- Closes the underside of a round IV filter, which is taped to the patient's forearm, and lets trapped air out to the room.
- Datum: the ledge in the filter body on which the lid's inner face lands.
- Body: impact-modified acrylic, bore Ø28.0 at the ledge, widening by 1° a side for 3.1 mm outward, then Ø28.8 for the last 0.5 mm. The ledge is open inside Ø27.1, and its corner with the bore is rounded R0.3. The joint is permanent and liquid-tight, and no debris may reach the liquid.
- Vent membrane: Ø15 × 0.1, sealed to the lid's inner face, open over Ø10 or more and backed up against the pressure.
- Pressure on the inner face: 3.1 bar in use, 7.5 bar survived.
- Sterilised once with ethylene oxide.
- Needed: 1,000,000 a year, fed by machine.

At 7.5 bar this disc carries 462 N, so thickness comes first. It is 3 mm, and 2.8 mm under the vent, where a free edge would give 1.26 × 0.75 × (14/2.8)² = 24 MPa in the middle. The two Ø1 vent holes sit 4.4 mm out, away from the most bent spot; their edges still need a burst test.

Injection-moulded acrylic matches the body, so the two weld ultrasonically. The side stands 0.15 mm over the bore and melts in over 2 mm of depth. A slimmer nose, Ø27.4, leaves a shut pocket for the flash.

Eight spokes in a 0.2 mm recess back the vent membrane while air runs between them to the holes. A raised outer ring takes the welding horn and keeps the holes and the central gate off the skin. Taped flat, that closed ring could seal the vent, which needs a test. Being round, the lid needs no turning to fit.

The model, in build123d:

```python
"""Filter lid. As moulded: its side is drawn into the body's bore by what melts in welding."""

from math import radians, tan
from build123d import *

DRAFT = 1
SLOPE = tan(radians(DRAFT))
EDGE_R = 0.3
VENT_OPEN_D = 10.4
LID_T, LID_RING_H, LID_RING_R = 3, 0.6, 12.2  # the ring takes the welding horn, and keeps vents and gate off the skin
WELD_R, WELD_TIGHT = 14, 0.15  # ultrasonic shear joint between the lid's side and the rim's bore
TRAP_W = 0.3
TRAP_H = 0.8
VENT_HOLE_D, VENT_HOLE_R = 1, 4.4  # two holes, clear of the lid's middle, which bends most
VENT_DEPTH, SPOKES, SPOKE_W, SPOKE_R = 0.2, 8, 0.7, 1.2
LID_H = LID_T + LID_RING_H


def corners(sketch, *points):
    return [sketch.vertices().sort_by_distance(p)[0] for p in points]


side, nose = WELD_R + WELD_TIGHT, WELD_R - TRAP_W
with BuildPart() as lid:
    with BuildSketch(Plane.XZ) as section:
        trap = [(side + TRAP_H * SLOPE, -TRAP_H - TRAP_W), (nose + TRAP_H * SLOPE, -TRAP_H), (nose, 0)]
        ring = [(LID_RING_R - LID_RING_H, -LID_T), (LID_RING_R, -LID_H)]
        Polygon((0, 0), (0, -LID_T), *ring, (side + LID_H * SLOPE, -LID_H), *trap, align=None)
        fillet(corners(section, *ring, trap[1]), EDGE_R)
    revolve(axis=Axis.Z)

    # Air runs to the two holes between spokes that carry the vent membrane
    with BuildSketch():
        Circle(VENT_OPEN_D / 2)
        with PolarLocations(SPOKE_R, SPOKES, start_angle=180 / SPOKES):
            SlotOverall(VENT_OPEN_D / 2, SPOKE_W, align=(Align.MIN, Align.CENTER), mode=Mode.SUBTRACT)
    extrude(amount=-VENT_DEPTH, mode=Mode.SUBTRACT)
    with BuildSketch(Plane.XY.offset(-LID_T)):
        with PolarLocations(VENT_HOLE_R, 2):
            Circle(VENT_HOLE_D / 2)
    extrude(amount=LID_T, taper=-DRAFT, mode=Mode.SUBTRACT)

result = lid.part
```
